At the left of a picking cart's tail, seen from the nose, a blue lamp shines through the body shell. Design the lens that spreads its light, closes the opening and carries the lamp's circuit board. Seen from the middle of the board's lit face, the opening is 25 mm high. It reaches 66 mm toward the cart's side, and toward its middle 75 mm along the upper edge and 46 mm along the lower; its corners have a 3.2 mm radius. The 3 mm thick shell's outer face lies about 18.5 mm in front of the board's middle. It leans inward by 1.5 degrees toward its top and curves from a 700 mm radius into an 80 mm corner, both measured at its lower edge, 100.5 mm below the board's middle. The corner begins about 17.7 mm from the board's middle toward the cart's side, where the shell faces 17.1 degrees outward from straight back; the board stands upright and faces 18 degrees outward from straight back. The board measures 84 x 18 mm and has two 2.7 mm holes, 72 mm apart. The lens should lie flush with the shell. It carries only the board, indoors; 300 are needed a year.

The face has to follow a skin that curves with two radii and leans, and 300 a year do not pay for a mould of that shape. Nylon powder printing makes it directly, and undyed white PA12 lets the light through and scatters it.

The face and the short side walls behind it are 1.5 mm thick, thin enough to shine. The outline is 0.3 mm smaller than the opening all round. A flange, 2.5 mm wider than the opening and about 2 mm thick, lies against the inside of the shell; there the lens is bonded, and it cannot be pushed out.

Two posts of 6 mm diameter run from the face back to the board. They hold it at its distance and need no bracket. Each has a 1.8 mm hole, 7 mm deep, for a 2.2 mm tapping screw, so the board can be changed while the lens stays bonded.

CAD program (build123d, mm):

```python
"""Left tail lens, in its place on the cart.

The origin lies on the floor in the cart's middle plane, not on the lamp board; z points up, the tail to +y, and the lens lies at -x.
"""

import functools
import math
from build123d import *

LOW = (Align.CENTER, Align.CENTER, Align.MIN)
SIDES = (1, -1)  # +x first


def both(*points):
    """Each point and its mirror image across the middle plane."""
    return [(side * x, *rest) for x, *rest in points for side in SIDES]


HALF_WIDTH = 262  # at the lower edge of the shells
NOSE = (-318, 350, 120, -1)  # tip, radius of the end, radius of its corners, the way it points
TAIL = (496, 700, 80, 1)
DRAFT = 1.5
WALL = 3
SHELL_Z, SHELL_TOP = 57, 195
TAIL_LAMP = [(-66, 12.5), (-66, -12.5), (46, -12.5), (75, 12.5)]
LAMP_CORNER, LENS_PLAY, LENS_FLANGE, LENS_T, LENS_WALL = 3.2, 0.3, 2.5, 5, 1.5
TAIL_LAMP_SEAT = (182, 450, 157.5, 18)


def on_outline(end, angle, inset):
    """The point of that end, so far inside the shell, where the outline has turned by angle from the tip."""
    tip, big, small, way = end
    a, joint = math.radians(angle), math.asin((HALF_WIDTH - small) / (big - small))
    hub = (big - small) * math.sin(min(a, joint)), (big - small) * math.cos(min(a, joint))
    return hub[0] + (small - inset) * math.sin(a), tip + way * (hub[1] + (small - inset) * math.cos(a) - big)


def lean(z):
    """How far the draft has drawn the skin in at this height."""
    return (z - SHELL_Z) * math.tan(math.radians(DRAFT))


LAMP_HOLES = both((36, 0))
LAMP_POST_D = 6


def end_arcs(end, inset):
    """The three arcs round one end of the base."""
    _, big, small, way = end
    joints = both(on_outline(end, math.degrees(math.asin((HALF_WIDTH - small) / (big - small))), inset))
    with BuildLine() as arcs:
        ThreePointArc(joints[1], on_outline(end, 0, inset), joints[0])
        for side, start, stop in zip(SIDES, joints, both(on_outline(end, 90, inset))):
            RadiusArc(start, stop, side * way * (small - inset))
    return arcs.edges()


def plan(inset):
    """The base seen from above, so far inside the shell's lower edge."""
    with BuildSketch() as outline:
        with BuildLine():
            add(end_arcs(NOSE, inset) + end_arcs(TAIL, inset))
            for start, stop in zip(both(on_outline(NOSE, 90, inset)), both(on_outline(TAIL, 90, inset))):
                Line(start, stop)
        make_face()
    return outline.sketch


@functools.cache
def tub(bottom, top, inset, edge=0):
    """The solid skin between two heights, with draft and a rounded upper edge."""
    with BuildPart() as skin:
        extrude(plan(inset + lean(bottom)).moved(Pos(0, 0, bottom)), amount=top - bottom, dir=(0, 0, 1), taper=DRAFT)
        if edge:
            fillet(skin.edges().group_by(Axis.Z)[-1], edge)
    return skin.part


def lamp_outline(points, side, grow=0):
    """A lamp's window as seen square to its board."""
    with BuildSketch() as outline:
        Polygon(*[(side * x, z) for x, z in points][::side], align=None)
        fillet(outline.vertices(), LAMP_CORNER)
        if grow:
            offset(amount=grow)
    return outline.sketch


def lamp_seat(seat, end, side):
    """The lamp board's lit face; its z points at the lens."""
    x, y, z, angle = seat
    out = Vector(side * math.sin(math.radians(angle)), end[3] * math.cos(math.radians(angle)), 0)
    return Plane((side * x, y, z), x_dir=Vector(0, 0, 1).cross(out), z_dir=out).location


def lamp_prism(points, seat, end, side, grow=0):
    with BuildPart() as prism:
        extrude(lamp_seat(seat, end, side) * Pos(0, 0, -12) * lamp_outline(points, side, grow), amount=40)
    return prism.part


def lens(points, seat, end, side):
    """A thin diffuser flush with the shell, with a flange behind it and two posts for the lamp board."""
    with BuildPart() as flange:
        add(lamp_prism(points, seat, end, side, LENS_FLANGE))
        add(tub(SHELL_Z, SHELL_TOP, WALL + 0.02), mode=Mode.INTERSECT)
    with BuildPart() as hollow:
        add(lamp_prism(points, seat, end, side, -LENS_PLAY - LENS_WALL))
        add(tub(SHELL_Z, SHELL_TOP, LENS_WALL), mode=Mode.INTERSECT)
    with BuildPart() as posts:
        with Locations(lamp_seat(seat, end, side)):
            with Locations(*LAMP_HOLES):
                Cylinder(LAMP_POST_D / 2, 30, align=LOW)
                Cylinder(0.9, 7, align=LOW, mode=Mode.SUBTRACT)  # pilot for a 2.2 tapping screw
        add(tub(SHELL_Z, SHELL_TOP, LENS_WALL / 2), mode=Mode.INTERSECT)
    with BuildPart() as pane:
        add(lamp_prism(points, seat, end, side, -LENS_PLAY))
        add(tub(SHELL_Z, SHELL_TOP, 0), mode=Mode.INTERSECT)
        add(flange.part)
        add(tub(SHELL_Z, SHELL_TOP, LENS_T), mode=Mode.SUBTRACT)
        add(hollow.part, mode=Mode.SUBTRACT)
        add(posts.part)
    return pane.part


def make_tail_lens_right():
    return lens(TAIL_LAMP, TAIL_LAMP_SEAT, TAIL, 1)


result = mirror(make_tail_lens_right(), Plane.YZ)
```
